A saw head stands on a plate that slides 30 mm either way on a bed and is locked by four M10 bolts; 60 are needed a year. With x from the blade end and y from the centreline, in mm at mid travel, the bolts stand at x 90 and 274, y ±105, the bed's 184 wide opening starts at x 95, spindle saddles screw on at (29, ±52) and (307, ±26), M16 x 1.5 screws at (145, ±54) and (272, ±54) press the motor down against 650 N, belts pass at x 348 to 370 within y ±42, and an adjusting screw's head, 22 x 6 with an 11 neck, pushes with 200 N at x 395. Rail pads limit the width to 260, the 280 blade must stay parallel to the feed of the work, which runs along y, and the blade guard's foot, at (23, 78 to 106), changes sides between heads. The belt guards take M6 screws at (317, ±75) and (334, ±35), and at y ±36 in the end face at x 388; the blade's dust shroud hangs from two more at y ±50 in the blade end.

The plate has to guide the head, hold the spindle square and let the belts through. I laser-cut the blank from S235 and relieve it, then mill sliding face, tenons and slots in one set-up.

Two tenons, 3 mm deep and 190 long, span 183.9 in the 184 opening. At worst, 0.18 of play skews a 280 blade by 0.18 x 280/190 = 0.27 mm, so it is squared before locking. The four slots are 70 x 11, so an M10 bolt meets their ends after 30 mm either way.

The main plate is 335 x 244 x 12, which gives the M16 screws eight turns of thread. Beyond it a 116 wide yoke surrounds a 30 x 92 window for the belts. A T-slot at the end, open above and below, drops over the adjusting screw's head. Two dowel holes keep the saddles square: they are only piloted in the plate, then drilled and reamed from below, through the plate and 13 deep into the saddles, once the spindle is aligned and screwed down. M6 holes on both sides suit the blade guard of either head.

CAD program (CadQuery, mm):

```python
"""Slide plate, with its blade end at x = 0 and its sliding face at z = 0. The constants give places along x from the middle of the machine, where the blade end lies at SLIDE_X."""

import cadquery as cq

PLATE_T = 12
OPENING_W = 184
HEAD_IN, HEAD_OUT = 30, 30  # blade gap 143 to 263: at its ends the hoods clear the carriage, and the blades the rail pads, by 3
SLIDE_X, SLIDE_L, SLIDE_W = 155, 335, 244
YOKE_END, YOKE_W, BOSS_END, BOSS_W = 543, 116, 559, 44  # the slide plate runs on round the belts, and takes the adjusting screw beyond them
YOKE_BAR, BELT_WAY_L, BELT_WAY_W = 14, 30, 92
LOCK_BOLTS = [(x, y) for x in (245, 429) for y in (-105, 105)]
SLOTS, SLOT_L, SLOT_W = [(x + (HEAD_IN - HEAD_OUT) / 2, y) for x, y in LOCK_BOLTS], HEAD_IN + HEAD_OUT + 10, 11
TENON_X, TENON_W, TENON_H, TENON_SPAN = 300, 10, 3, OPENING_W - 0.1  # two tenons under the slide plate run in the bed plate's opening
JACKS = [(x, y) for x in (300, 427) for y in (-54, 54)]
JACK_D = 16
NOSE_SADDLE_X = 184
NOSE_SADDLE_HOLES = 104
TAIL_SADDLE_X = 462
TAIL_SADDLE_HOLES = 52
SADDLE_DOWEL_Y = 40  # dowels keep the spindle square to the feed
SADDLE_DOWELS = [(NOSE_SADDLE_X, SADDLE_DOWEL_Y), (TAIL_SADDLE_X, -SADDLE_DOWEL_Y)]
ADJUSTER_X = 547
STEM_D = 11
TEE_T = 6
TEE_PLAY = 0.3
TEE_SLOT_L = 30
NECK_WAY = STEM_D + 0.4
HOOD_FOOT_Y = 66
HOOD_FOOT_W = 52
HOOD_FOOT_BOLTS = [(178, HOOD_FOOT_Y + HOOD_FOOT_W / 2 + y) for y in (-14, 14)]
SHROUD_BOLTS = 100
SHROUD_THREAD = 13
BELT_HOOD_BOLTS = [(472, y) for y in (-75, 75)]
LOW_END_HOLES = 72
BACK_BOLTS = [(489, y) for y in (-35, 35)]
HOOD_THREADS = BELT_HOOD_BOLTS + BACK_BOLTS + [(x, s * y) for s in (-1, 1) for x, y in HOOD_FOOT_BOLTS]  # one slide plate serves both hands
PITCH = {4: 0.7, 5: 0.8, 6: 1, 8: 1.25, 10: 1.5, 12: 1.75, 16: 2}
CLEAR = {4: 4.5, 5: 5.5, 6: 6.6, 8: 9, 10: 11, 12: 13.5}
LEAD_IN = 0.5  # chamfer in the mouth of a bore
DOWEL_D = 6
DOWEL_HOLE = DOWEL_D - 0.02  # reamed under size, so that the pins are a press fit


def pair(spacing):
    return -spacing / 2, spacing / 2


def tapped(place, d, depth):
    """Blind tapped hole along +X, drilled at least three pitches deeper than the thread."""
    core = d - PITCH[d]
    floor = depth + 3 * PITCH[d]
    profile = [(0, 0), (0, d / 2), (depth, d / 2), (depth, core / 2), (floor, core / 2), (floor + 0.3 * core, 0)]
    return cq.Workplane("XY", origin=place).polyline(profile).close().revolve(360, (0, 0, 0), (1, 0, 0))


def slide_blank():
    """The plate with its yoke, through which both strands of the belts pass."""
    yoke, boss = YOKE_END - SLIDE_X, BOSS_END - SLIDE_X
    half = [(0, SLIDE_W / 2), (SLIDE_L, SLIDE_W / 2), (SLIDE_L, YOKE_W / 2), (yoke, YOKE_W / 2), (yoke, BOSS_W / 2), (boss, BOSS_W / 2)]

    def rounded(edge):
        # All corners but those where the boss meets the yoke
        c = edge.Center()
        return abs(c.x - yoke) > 1 or abs(c.y) > BOSS_W / 2 + 1

    blank = (
        cq.Workplane("XY")
        .polyline([(x, -y) for x, y in half] + half[::-1])
        .close()
        .extrude(PLATE_T)
        .edges("|Z")
        .filter(rounded)
        .fillet(2)
    )
    belt_way = (
        cq.Workplane("XY", origin=(yoke - YOKE_BAR - BELT_WAY_L / 2, 0, 0))
        .box(BELT_WAY_L, BELT_WAY_W, PLATE_T, centered=(True, True, False))
        .edges("|Z")
        .fillet(3)
    )
    return blank.cut(belt_way)


def make_slide_plate():
    tee_x = ADJUSTER_X + TEE_T / 2 - SLIDE_X
    neck_l = BOSS_END - ADJUSTER_X
    plate = (
        slide_blank()
        .copyWorkplane(cq.Workplane("XY", origin=(0, 0, PLATE_T)))
        # The slots end on the lock bolts at both ends of the travel
        .pushPoints([(x - SLIDE_X, y) for x, y in SLOTS])
        .slot2D(SLOT_L, SLOT_W)
        .cutThruAll()
        # T-slot for the adjusting screw
        .pushPoints([(tee_x, 0)])
        .slot2D(TEE_SLOT_L, TEE_T + TEE_PLAY, 90)
        .cutThruAll()
        .pushPoints([(tee_x + neck_l / 2, 0)])
        .rect(neck_l, NECK_WAY)
        .cutThruAll()
        .pushPoints([(x - SLIDE_X, y) for x, y in SADDLE_DOWELS])
        .hole(DOWEL_HOLE)
        .pushPoints([(x - SLIDE_X, y) for x, y in JACKS])
        .hole(JACK_D)
        .pushPoints([(NOSE_SADDLE_X - SLIDE_X, y) for y in pair(NOSE_SADDLE_HOLES)])
        .hole(10)
        .pushPoints([(TAIL_SADDLE_X - SLIDE_X, y) for y in pair(TAIL_SADDLE_HOLES)])
        .hole(CLEAR[10])
        .pushPoints([(x - SLIDE_X, y) for x, y in HOOD_THREADS])
        .hole(6)
    )

    flank = TENON_SPAN / 2
    tenon = (
        cq.Workplane("YZ", origin=(TENON_X - SLIDE_X, 0, 0))
        .polyline([(flank - TENON_W, 0), (flank - TENON_W, -TENON_H), (flank - LEAD_IN, -TENON_H), (flank, LEAD_IN - TENON_H), (flank, 0)])
        .close()
        .extrude(SLIDE_X + SLIDE_L - TENON_X)
    )
    plate = plate.union(tenon).union(tenon.mirror("XZ"))

    # M6 for the pulley hood
    hood_holes = (
        cq.Workplane("YZ", origin=(YOKE_END - SLIDE_X - YOKE_BAR, 0, PLATE_T / 2))
        .pushPoints([(y, 0) for y in pair(LOW_END_HOLES)])
        .circle(3)
        .extrude(YOKE_BAR)
    )
    plate = plate.cut(hood_holes)
    for y in pair(SHROUD_BOLTS):
        plate = plate.cut(tapped((0, y, PLATE_T / 2), 6, SHROUD_THREAD))  # for the shroud
    return plate


result = make_slide_plate()
```
